- Closes a mains motor's rear; carries bushing, brush gear, cut-out and board, insulated from the can.
- Datum: can's rim, z rearward, brushes on x.
- Can: 33.7 inside, 27 over flats; slot 2 × 2 at +y; four lugs, 1.6 wide, fold in at z −3.3, 40° from x.
- Bushing: 8.75 × 3.5, z 4.85–8.35; 1.6 mm flutes at 90°, 210°, 330°.
- Commutator: 13 across, ends at z 1.8. Oil flange: 8.4 across, z 2.8–3.6.
- Brush cages: 3.8 wide, x 7.2–14.1, against z 0; tails at x 9.3, y ±1.75; repeated at 180°.
- Spring coils: 3.6 bore, at (11, −6) and (−11, 6).
- Cut-out: 13.5 × 5.4 × 2.4, radius 11.6, 232°; two 0.6 mm leads, 4.2 apart, run rearward to the board.
- Parking pins: through 1 mm holes at x ±12; they hold the brushes back while the cap goes on.
- Shaft: 3.175 across, ends at z 8.5.
- Board: 1.6 thick, front face z 4.3.
- Drop thrust: 78 N rearward.
- 500,000 yearly.

So many seats in one insulating piece call for a moulding, and live parts call for flame-retardant glass-filled nylon. Deep walls have 0.6° of draft.

- A spigot, 6.3 mm deep with a 1.4 mm wall, centres the cap and screens the brush gear from the can. A key clocks it.
- Four channels let punches fold the can's lugs onto the cap.
- The bushing's seat is 8.67 mm, 0.08 mm tight. Ribs in its flutes stop it turning. A 1.2 mm lip takes the thrust: 78 N over π × 8.67 × 1.2 mm² is 2.4 MPa in shear.
- The 2 mm floor closes the cages, and ribs beside them keep them square. Posts carry the springs.
- A three-walled pocket holds the cut-out.
- Ten teeth stand round the board. Two 1.8 mm studs pass through it and are melted into heads, which saves screws.

The part in build123d (millimetres):

```python
"""End cap, drawn as it sits in the motor, with its studs already melted over the board.
The mould makes the studs straight, 4.4 above the board's seat: 1.6 for the board and 2.8 for the head's 6.5 mm3.
z = 0 is the can's rim. STAKE_Z, LUG_Z, BAR_Z, STOPPER_Z and REAR_BUSH_Z count from the can's front face, CAN_L further forward."""

import math
from build123d import *

LEAD_IN = 0.3  # chamfer on what is pushed into something else
CAN_D, CAN_FLATS, CAN_L, CAN_T = 35.7, 29, 57, 1
CAN_CORNER = 2.5
KEY_W, KEY_L = 2, 2
STAKE_ANGLE, STAKE_W, STAKE_Z, STAKE_R = 40, 2.4, 53.7, 15.6
LUG_BEND = 0.5
LAND_ANGLE = 45
BUSH_L = 3.5
REAR_BUSH_D = 8.75
FLUTES, FLUTE_D, FLUTE_PLAY = 3, 1.6, 0.2  # ribs of the cap lie in the rear bushing's flutes and keep it from turning
WASHER_T = 0.8
STOPPER_L = 2.1
END_PLAY = 0.3
BAR_Z = 48
BAR_L = 9.8
HUB_END = 1
CAP_L, CROWN_H, CROWN_WALL = 7.3, 3, 1.6
CAP_WALL, DRAFT, CAP_PLAY = 1.4, 0.6, 0.3
SPIGOT_L, SPIGOT_PLAY, FLOOR_T, CAP_FILLET, CAP_STEP_R = 6.3, 0.02, 2, 0.4, 2.4
CROWN_GAPS = ((5, 18), (29, 54))  # degrees from the x axis, in each quarter
CROWN_FLAT_GAP = 6
WELL_D, WELL_H, WELL_WALL, WELL_FLOOR, OIL_ROOM_D = 14, 2.6, 1.6, 1.3, 9.2
REAR_BOSS_D, REAR_SEAT_D, REAR_LIP_T, REAR_LIP_HOLE = 12.4, 8.67, 1.2, 5
STUD_Y, STUD_D, STUD_HEAD_D, STUD_HEAD_H, STUD_RIB_T = 10.3, 1.8, 3.2, 0.9, 2  # heat-staked over the board
CUTOUT_W = 5.4
CUTOUT_T = 2.4
CUTOUT_R, CUTOUT_ANGLE, CUTOUT_PLAY, HOLDER_H = 11.6, 232, 0.1, 4
CUTOUT_PITCH = 4.2
BRUSH_W = 3
BRUSH_PLAY = 0.2
CAGE_T = 0.3
TAIL_X = 9.3
TAIL_BORE = 1.35
GUIDE_FROM, GUIDE_TO, GUIDE_H, GUIDE_PLAY = 10.8, 14, 1.2, 0.02  # ribs on both sides of each cage
POST_AT, POST_D, POST_H = (11, -6), 3, 4
SPRING_WIRE = 0.4
SPRING_R = 2
RIB_T, RIB_Y, RIB_H = 1, -9.2, 2
PARK_D = 1
PARK_X = 12
BOARD_T = 1.6
STAKE_ANGLES, LAND_ANGLES = ((a, 180 - a, 180 + a, -a) for a in (STAKE_ANGLE, LAND_ANGLE))
LUG_Z, LUG_FLAT = STAKE_Z - LUG_BEND, CAN_D / 2 - CAN_T - LUG_BEND - STAKE_R
STOPPER_Z = BAR_Z + BAR_L + HUB_END
REAR_BUSH_Z = STOPPER_Z + STOPPER_L + WASHER_T + END_PLAY / 2
LEDGE = CAP_L - CROWN_H
CAGE_W = BRUSH_W + BRUSH_PLAY
TAIL_Y = (CAGE_W + CAGE_T) / 2
TAILS = [(sx * TAIL_X, sy * TAIL_Y) for sx in (1, -1) for sy in (1, -1)]
PARKS = [(s * PARK_X, 0) for s in (1, -1)]
STUDS = [(0, s * STUD_Y) for s in (1, -1)]
CUTOUT_AT = Rot(0, 0, CUTOUT_ANGLE) * Pos(CUTOUT_R, 0)
CUTOUT_LEADS = [tuple((CUTOUT_AT * Pos(0, s * CUTOUT_PITCH / 2)).position)[:2] for s in (1, -1)]
UP = (Align.CENTER, Align.CENTER, Align.MIN)


def polar(r, angle, z=0):
    return Vector(r * math.cos(math.radians(angle)), r * math.sin(math.radians(angle)), z)


def outline(inset=0.0, corner=None):
    """The motor's section, a circle with two flats, so far inside the can's outer face."""
    with BuildSketch() as section:
        with Locations(Rot(0, 0, 90)):
            Circle(CAN_D / 2 - inset)
        Rectangle(2 * CAN_D, CAN_FLATS - 2 * inset, mode=Mode.INTERSECT)
        fillet(section.vertices(), corner or max(CAN_CORNER - inset, 1))
    return section.sketch


def turned(points):
    """A solid of revolution about z from (radius, z) corners."""
    with BuildPart() as solid:
        with BuildSketch(Plane.XZ):
            Polygon(*points, align=None)
        revolve(axis=Axis.Z)
    return solid.part


def flutes(d, length):
    """Round bars along the rear bushing's outside, half sunk into it."""
    with BuildPart() as rods:
        with PolarLocations(REAR_BUSH_D / 2, FLUTES, 90):
            Cylinder(d / 2, length, align=UP)
    return rods.part


def cap_hollow(depth):
    """The room on either side of the floor. The wall steps in behind each staking channel."""
    with BuildPart() as hollow:
        with BuildSketch():
            add(outline(CAN_T + CAP_WALL))
            with Locations(*[Rot(0, 0, a) * Pos(STAKE_R - CAP_WALL + CAP_STEP_R, 0) for a in STAKE_ANGLES]):
                Circle(CAP_STEP_R, mode=Mode.SUBTRACT)
        extrude(amount=depth, taper=-DRAFT)
        fillet(hollow.faces().sort_by(Axis.Z)[0].edges(), CAP_FILLET)
    return hollow.part


def stake_channels():
    """Four channels through which the staking punches reach the can's rim."""
    with BuildPart() as channels:
        with BuildSketch(Plane.XY.offset(STAKE_Z - CAN_L)), Locations(*[Rot(0, 0, a) * Pos(STAKE_R - SPIGOT_PLAY, 0) for a in STAKE_ANGLES]):
            Rectangle(4 * CAN_T, STAKE_W + CAP_PLAY, align=(Align.MIN, Align.CENTER))
        extrude(amount=CAN_L - STAKE_Z + CAP_L + 1, taper=-DRAFT)
        for angle in STAKE_ANGLES:  # the floor's edge is rounded for the lug's bend
            with BuildSketch(Plane.XZ.rotated((0, 0, angle))), Locations((STAKE_R + LUG_FLAT, LUG_Z - CAN_L)):
                Rectangle(2 * CAN_T, LUG_BEND, align=(Align.MIN, Align.MIN))
                Circle(LUG_BEND, mode=Mode.SUBTRACT)
            extrude(amount=(STAKE_W + CAP_PLAY) / 2, both=True)
    return channels.part


def rear_bore():
    """The well for the commutator's end, the room for the oil stopper and the bushing's seat with its ribs."""
    seat, lip = REAR_BUSH_Z - CAN_L, REAR_BUSH_Z - CAN_L + BUSH_L
    with BuildPart() as bore:
        add(turned([(0, 0), (WELL_D / 2, 0), (WELL_D / 2 - 0.1, WELL_H), (OIL_ROOM_D / 2 + 0.1, WELL_H), (OIL_ROOM_D / 2, seat - 0.4), (REAR_SEAT_D / 2, seat),
                    (REAR_SEAT_D / 2, lip), (REAR_LIP_HOLE / 2, lip), (REAR_LIP_HOLE / 2, lip + REAR_LIP_T), (0, lip + REAR_LIP_T)]))
        with Locations((0, 0, seat + 1)):
            add(flutes(FLUTE_D - FLUTE_PLAY, BUSH_L), mode=Mode.SUBTRACT)
    return bore.part


def floor_holes():
    """The holes through the cap's floor, for the cages' tails, the parking pins and the cut-out's leads."""
    with BuildPart() as holes:
        for places, bore in ((TAILS, TAIL_BORE), (PARKS, PARK_D), (CUTOUT_LEADS, PARK_D)):
            with Locations(*places):
                Cylinder(bore / 2, FLOOR_T, align=UP)
    return holes.part


def cap_as_moulded(stud_l):
    """The cap with its studs still straight, stud_l above the board's seat."""
    well, top = WELL_D / 2 + WELL_WALL, REAR_BUSH_Z - CAN_L + BUSH_L + REAR_LIP_T
    with BuildPart() as cap:
        extrude(outline(), CAP_L, taper=DRAFT)
        extrude(outline(CAN_T + SPIGOT_PLAY), -SPIGOT_L, taper=DRAFT)
        chamfer(cap.faces().sort_by(Axis.Z)[0].edges(), LEAD_IN)
        with Locations((0, CAN_FLATS / 2 - SPIGOT_PLAY, 0)):  # key
            Box(KEY_W - CAP_PLAY, 1.5 * CAN_T, KEY_L - CAP_PLAY, align=(Align.CENTER, Align.MAX, Align.MAX))
        add(cap_hollow(SPIGOT_L + 1), rotation=(180, 0, 0), mode=Mode.SUBTRACT)
        with Locations((0, 0, FLOOR_T)):
            add(cap_hollow(CAP_L), mode=Mode.SUBTRACT)
        with BuildSketch(Plane.XY.offset(LEDGE)):  # the crown's teeth stand round the board
            for start, end in CROWN_GAPS:
                Polygon((0, 0), polar(CAN_D, start), polar(CAN_D, end), align=None)
            mirror(about=Plane.XZ)
            mirror(about=Plane.YZ)
            Rectangle(CROWN_FLAT_GAP, CAN_D)
            add(outline(CROWN_WALL))
        extrude(amount=CROWN_H, mode=Mode.SUBTRACT)
        add(stake_channels(), mode=Mode.SUBTRACT)
        add(turned([(0, FLOOR_T), (well, FLOOR_T), (well - 0.6, WELL_H + WELL_FLOOR), (REAR_BOSS_D / 2, WELL_H + WELL_FLOOR),
                    (REAR_BOSS_D / 2 - 0.1, top - 0.6), (REAR_BOSS_D / 2 - 0.7, top), (0, top)]))
        add(rear_bore(), mode=Mode.SUBTRACT)
        with BuildSketch(), PolarLocations(0, 2), Locations(POST_AT):  # posts for the brush springs
            Circle(POST_D / 2)
        extrude(amount=-POST_H, taper=DRAFT)
        with BuildSketch(), PolarLocations(0, 2), Locations((POST_AT[0] - SPRING_R - SPRING_WIRE / 2, RIB_Y)):  # stops for their fixed legs
            Rectangle(RIB_T, CAN_FLATS / 2 - CAN_T - CAP_WALL / 2 + RIB_Y, align=(Align.MAX, Align.MAX))
        extrude(amount=-RIB_H)
        with BuildSketch(), PolarLocations(0, 2), Locations(((GUIDE_FROM + GUIDE_TO) / 2, 0)):  # ribs that keep the cages square
            with GridLocations(0, CAGE_W + 2 * (CAGE_T + GUIDE_PLAY) + RIB_T, 1, 2):
                Rectangle(GUIDE_TO - GUIDE_FROM, RIB_T)
        extrude(amount=-GUIDE_H)
        extrude(holder_section(), -HOLDER_H, taper=DRAFT)
        with BuildSketch(Plane.XY.offset(FLOOR_T)), PolarLocations(WELL_D / 2 + WELL_WALL / 2, 2, 90):  # ribs that carry the board at its studs
            Rectangle(CAN_FLATS / 2 - CROWN_WALL - WELL_D / 2 - WELL_WALL / 2, STUD_RIB_T, align=(Align.MIN, Align.CENTER))
        extrude(amount=LEDGE - FLOOR_T)
        with BuildSketch(Plane.XY.offset(LEDGE)), Locations(*STUDS):
            Circle(STUD_D / 2)
        extrude(amount=stud_l, taper=DRAFT)
        add(floor_holes(), mode=Mode.SUBTRACT)
    return cap.part


def holder_section():
    """Three walls round the thermal cut-out; the outer ends run into the spigot."""
    inner, wide = CUTOUT_T / 2 + CUTOUT_PLAY / 2, CUTOUT_W + CUTOUT_PLAY
    with BuildSketch() as walls:
        with Locations(CUTOUT_AT * Pos(-inner - RIB_T, 0)):
            Rectangle(CUTOUT_T + 3 * RIB_T, wide + 2 * RIB_T, align=(Align.MIN, Align.CENTER))
        with Locations(CUTOUT_AT * Pos(-inner, 0)):
            Rectangle(CAN_D, wide, align=(Align.MIN, Align.CENTER), mode=Mode.SUBTRACT)
        add(outline(CAN_T + CAP_WALL / 2), mode=Mode.INTERSECT)
    return walls.sketch


def stud_head():
    with BuildPart() as head:
        Cylinder(STUD_HEAD_D / 2, STUD_HEAD_H, align=UP)
        fillet(head.faces().sort_by(Axis.Z)[-1].edges(), 2 * STUD_HEAD_H / 3)
    return head.part


with BuildPart() as cap:
    add(cap_as_moulded(BOARD_T))
    with Locations((0, 0, LEDGE + BOARD_T)), Locations(*STUDS):
        add(stud_head())

result = cap.part
```
